- 4,000 a year, for the first segment of a robot's fingers.
- It gives the segment a soft, gripping face on its palm side and must not creep off when objects are dragged along it.
- Datum: knuckle axis; x toward the fingertip, z toward the back of the hand.
- Segment under the grip: 13.7 mm wide and 15.6 mm high at x = 16 (z −9.05 to 6.55), with rounded sides. The hard shell round this bed stands 0.75 mm higher.
- Screw seats, 4.3 mm over their corners, at (0, 0) and (32, −2.5) on both sides must stay open.
- The segment's front edge on the back is at about x = 34.
- Load: a quarter of a 5 kg bucket, 12.5 N, on the palm side.
- It can go on only from the front, before the next segment is fitted.

Glue alone would have to stop the pad from peeling, so I make it a sleeve: a broad face on the palm side and two straps over the back. It is stretched on from the front and bonded. NBR is compression moulded round a mandrel, which forms the closed loops in one piece.

The rubber is 0.9 mm thick. It fills the 0.75 mm bed and stands 0.15 mm proud, so an object touches rubber before the shell, while the bed's edge backs the pad against dragging.

The palm face is about 15 mm long. Up the sides the pad spreads to about x = 3.6 and 27, clear of both screw seats. Over the back only the straps go on, the rear one about 5 mm wide and the front one about 3.4 mm, ending about 1.6 mm short of the segment's front edge on the crown.

The part in CadQuery (millimetres):

```python
"""Finger pad."""

import math
import cadquery as cq

DRAFT = 1.0
PAD_SINK, PAD_PROUD = 0.75, 0.15
FIRST_ROWS = [(x, -w, w, z0, z1, n) for x, w, z0, z1, n in (
    (-10, 7.2, -9.3, 6.6, 3), (0, 7.8, -9.8, 7.3, 3), (6, 8, -10, 7.4, 2.9), (16, 7.6, -9.8, 7.3, 2.8), (27, 7.2, -9.3, 7, 2.7), (38, 6.8, -9, 6.2, 2.7))]
FIRST_PAD = [(9.8, -12, 0), (22, -12, 0), (26.6, -4.5, 4), (27.6, 2.6, 4), (32.7, 5.7, 1), (33, 9, 0), (29.6, 9, 0), (29.4, 6.3, 0.8), (24, 4.3, 14),
             (8, 3.3, 1.8), (7.4, 9, 0), (2.4, 9, 0), (3.4, 0, 12)]


def xy(point):
    return point.real, point.imag


def rounded(corners):
    """The outline of an anticlockwise polygon whose corners (x, y, r) are filleted."""
    points, bends = [complex(x, y) for x, y, _ in corners], []
    for before, here, after, (_, _, r) in zip([points[-1], *points], points, [*points[1:], points[0]], corners):
        way = (here - before) / abs(here - before)
        onward = (after - here) / abs(after - here)
        turn = onward / way
        trim = r * math.tan(abs(math.atan2(turn.imag, turn.real)) / 2)
        bends.append((here - way * trim, here + onward * trim))
    path = cq.Workplane("XY").moveTo(*xy(bends[-1][1]))
    for start, end in bends:
        path = path.lineTo(*xy(start))
        if abs(end - start) > 1e-6:
            path = path.tangentArcPoint(xy(end), relative=False)
    return path.wire().val()


def totals(steps):
    """The distance run at the start and after each step."""
    run = [0]
    for step in steps:
        run.append(run[-1] + step)
    return run


def step_at(run, s):
    """The index of the step in which the distance s falls."""
    return min(sum(r <= s for r in run), len(run) - 1) - 1


def between(rows, stations):
    """Evenly spaced rows on curves through the given ones, which never overshoot."""
    steps = [math.dist(a[:5], b[:5]) for a, b in zip(rows, rows[1:])]
    rates = [[(v - u) / h for u, v in zip(a, b)] for a, b, h in zip(rows, rows[1:], steps)]
    slopes = [rates[0], *([2 * p * q / (p + q) if p * q > 0 else 0 for p, q in zip(a, b)] for a, b in zip(rates, rates[1:])), rates[-1]]
    run, out = totals(steps), []
    for s in (run[-1] * i / (stations - 1) for i in range(stations)):
        k = step_at(run, s)
        t, h = (s - run[k]) / steps[k], steps[k]
        out.append([(1 + 2 * t) * (1 - t) ** 2 * a + t * (1 - t) ** 2 * h * p + t * t * (3 - 2 * t) * b + t * t * (t - 1) * h * q
                    for a, b, p, q in zip(rows[k], rows[k + 1], slopes[k], slopes[k + 1])])
    return out


def arch(half, high, n, shares):
    """Points (y, z) at shares of the way over half a superellipse."""
    fine = [(math.cos(k * math.pi / 400), math.sin(k * math.pi / 400) ** (2 / n) if 0 < k < 400 else 0) for k in range(401)]
    fine = [complex(half * math.copysign(abs(c) ** (2 / n), c), high * rise) for c, rise in fine]
    run = totals(abs(b - a) for a, b in zip(fine, fine[1:]))
    spots = [(step_at(run, share * run[-1]), share * run[-1]) for share in shares]
    return [xy(fine[i] + (fine[i + 1] - fine[i]) * (s - run[i]) / (run[i + 1] - run[i])) for i, s in spots]


def ring(points):
    edge = cq.Edge.makeSpline([cq.Vector(*p) for p in points], periodic=True, parameters=list(range(len(points) + 1)))
    return cq.Wire.assembleEdges([edge])


def limb(rows, under=0.0):
    """A smooth solid through rows, lying under their surface by so much."""
    rows = [(x, y0 + under, y1 - under, z0 + under, z1 - under, n) for x, y0, y1, z0, z1, n in rows]
    sections = []
    for x, y0, y1, z0, z1, n in between(rows, 10):
        upper = arch((y1 - y0) / 2, (z1 - z0) / 2, n, [(k + 0.5) / 12 for k in range(12)])
        points = [(x, (y0 + y1) / 2 + side * y, (z0 + z1) / 2 + side * z) for side in (1, -1) for y, z in upper]
        sections.append(ring(points[15:] + points[:15]))
    return cq.Solid.makeLoft(sections)


def prism(outline, reach=14, draft=DRAFT):
    """An outline drawn out to both sides of a mould's parting, narrowing by the draft."""
    end = outline.offset2D(-reach * math.tan(math.radians(draft)), "intersection")[0]
    halves = [cq.Solid.makeLoft([outline, end.moved(cq.Location((0, 0, z)))], True) for z in (reach, -reach)]
    return halves[0].fuse(halves[1])


def first_pad_zone():
    zone = prism(rounded(FIRST_PAD), draft=-DRAFT)
    return cq.Workplane(obj=zone).rotate((0, 0, 0), (1, 0, 0), 90)


result = (
    cq.Workplane(obj=limb(FIRST_ROWS, -PAD_PROUD))
    .intersect(first_pad_zone())
    .cut(cq.Workplane(obj=limb(FIRST_ROWS, PAD_SINK)))
)
```
